Two free wheels under the rear of a light sweeping toy need a common support that a child pushes into place without glue or plastic. Taking heights from the underside of the sweeping pad, their M3 axle screws lie 25 mm to either side of the middle at height 7.1 mm, and the floor is 2.1 mm below the datum here. The part hangs across a radial plywood plate, 2.85 mm thick, whose lower edge is at height 7 mm and whose upward slot, 2.75 mm wide, ends at 11 mm; the motor's leads keep everything below 19 mm, each wheel pushes up with as much as 10 N, and 100,000 are made a year.

Both joints lie in one plane, so a flat piece does the job: 2.85 mm plywood, laser cut, with square slot ends that seat on the plate.

The beam is 59 mm long and spans heights 2.5 to 16 mm, which keeps it 4.6 mm off the floor. A slot 2.75 mm wide runs from the top down to height 11 mm and meets the end of the plate's own slot. The wheels push the beam up into this joint, so weight tightens it.

The weakest section is the 8.5 mm of wood under the slot. There 10 N x 25 mm = 250 N mm acts on 34 mm³, or 7 MPa, which plywood takes easily.

Away from the 16 mm wide level top the upper edge slopes down to the ends. The 3.2 mm axle holes keep 2.9 mm of wood to the nearest edge.

The part in CadQuery (millimetres):

```python
"""Wheel beam. Origin under its middle, level with the pad's underside; y up. The robot's weight presses it home in the toe of the radial plate."""

import math
import cadquery as cq

LEAD = 0.4
RUN = 0.2  # running play on a diameter
PLY = 2.85  # nominal 3 mm basswood plywood
SLOT = PLY - 0.1  # push fit without glue
UPRIGHT_R = 3
UPRIGHT_Z = 7
TOE_LAP = 4
SHAFT_AT = (1.5, -10)  # the pad's axis, ahead of the robot's centre
PAD_SIDE = 38
PAD_R = 1
PAD_ANGLE = -6  # of a diagonal of the pad
STANCE_ANGLE = 2
WHEEL_X = 25
WHEEL_D = 18
WHEEL_R = 1
BUSH_L = 5
BEAM_Y, BEAM_FOOT, BEAM_TOP, BEAM_WAIST, BEAM_END_R = 23, 2.5, 16, 16, 4.5  # front face, lower and upper edge, width of the level top
WHEEL_Y = BEAM_Y - BUSH_L + RUN  # its flat face
PAD_TOE = SHAFT_AT[1] - (PAD_SIDE / 2 - PAD_R) * math.sqrt(2) * math.cos(math.radians(PAD_ANGLE)) - PAD_R
AXLE_Z = WHEEL_D / 2 - (WHEEL_Y + WHEEL_R - PAD_TOE) * math.tan(math.radians(STANCE_ANGLE))
MOUNT_D = 3.2


def lap_slot(mouth, bottom):
    """Half of a cross-lap along x, with a lead-in at its mouth."""
    way = math.copysign(1, bottom - mouth)
    side = [(mouth - way, SLOT / 2 + LEAD + 1), (mouth + way * LEAD, SLOT / 2), (bottom, SLOT / 2)]
    return side + [(x, -y) for x, y in reversed(side)]


end, shoulder = WHEEL_X + BEAM_END_R, AXLE_Z + BEAM_END_R
ends = [(-end, shoulder), (-end, BEAM_FOOT), (end, BEAM_FOOT), (end, shoulder)]
slot = (
    cq.Workplane("XY")
    .polyline(lap_slot(BEAM_TOP, UPRIGHT_Z + TOE_LAP))
    .close()
    .extrude(PLY)
    .rotate((0, 0, 0), (0, 0, 1), 90)
)
beam = (
    cq.Workplane("XY")
    .polyline(ends + [(BEAM_WAIST / 2, BEAM_TOP), (-BEAM_WAIST / 2, BEAM_TOP)])
    .close()
    .extrude(PLY)
    .edges("|Z and (not >Y)")
    .fillet(UPRIGHT_R)
    .cut(slot)
    .pushPoints([(-WHEEL_X, AXLE_Z), (WHEEL_X, AXLE_Z)])
    .circle(MOUNT_D / 2)
    .cutBlind(PLY)
)

result = beam
```
